This part carries stock from a 3 inch pipe (78 mm bore) into the stainless core of a slurry valve, and gives the pipe gasket its face. No stock may reach the iron body around it.

Measure from the valve's mid-plane along the pipe. The core's flat face is at 8.0 mm, with an 85 mm opening. Two stops for the gate, each 14 mm wide, stand 7 mm into that opening, flush with the face. The body has a 95.00 mm bore, which flares to 96.7 mm over its last 1.5 mm and ends in a shoulder at 22.4 mm inside a 128.6 mm recess. The gasket face must lie at 25.4 mm and be 127 mm across.

Four pipe bolts press on the gasket with 28 kN each. The medium is at 10.3 bar, pH 5 to 9 and up to 50 °C, with fibre and grit that must not lodge here. We build 1,500 valves a year, with one of these in each.

Stock touches the whole bore, so the ring is 316. It is investment cast with its bore finished, and turned outside, where it has to fit.

The bore starts at 78 mm to match the pipe, runs straight for 3 mm, then widens to 85 mm at the core. That leaves no ledge for grit on the ring itself, but the core's two stops stand 7 mm into the stream at its end, and fibre can catch on them. So the ring as drawn misses that need. Its bore must get two cast ramps, each as wide as a stop and in line with it, which rise evenly from the 78 mm bore at 22.4 mm to the stop's inner edge, 35.5 mm from the axis, at 8.0 mm. The ring must then be pressed in with its ramps lined up with the stops.

A 3 mm flange makes the raised face and rests on the body's shoulder. The bolts' 113 kN spreads over about 5,300 mm² there, or 21 MPa. The spigot is 0.09 mm larger than the body's bore, so it presses in and stays put for welding, with a 1.5 mm lead-in to start it straight. It ends at 8.0 mm, against the core. A TIG seam round the bore then closes the joint, and about 4.5 mm of wall at that end gives the weld enough metal.

The model, in OpenSCAD:

```openscad
// Inlet ring.

$fn = 192;

FACE_R = 127 / 2;
FACE_Y = 50.8 / 2;
BORE_R = 95 / 2;
SLOT_L = 85;
SLOT_W = 8;
SIDE_T = 4;
SLOT_R = SLOT_L / 2;
LINER_Y = SLOT_W / 2 + SIDE_T;
RING_EDGE = 0.5;
// pressed in up to its flange
RING_T = 3;
RING_FIT = 0.09;
RING_LEAD = 1.5;
INLET_R = 39;  // bore of 3 inch standard pipe; it widens to the core's opening, so that solids wash out

// Half section of a ring's outside, from its inner end: lead-in, press seat and raised face.
function ring_outside(end) =
    let (seat = BORE_R + RING_FIT / 2)
    [
        [seat - 0.5, end],
        [seat, end + RING_LEAD],
        [seat, FACE_Y - RING_T],
        [FACE_R, FACE_Y - RING_T],
        [FACE_R, FACE_Y - RING_EDGE],
        [FACE_R - RING_EDGE, FACE_Y]
    ];

module ring() {
    rotate_extrude()
        polygon(concat(
            ring_outside(LINER_Y),
            [[INLET_R, FACE_Y], [INLET_R, FACE_Y - RING_T], [SLOT_R, LINER_Y]]
        ));
}

ring();
```
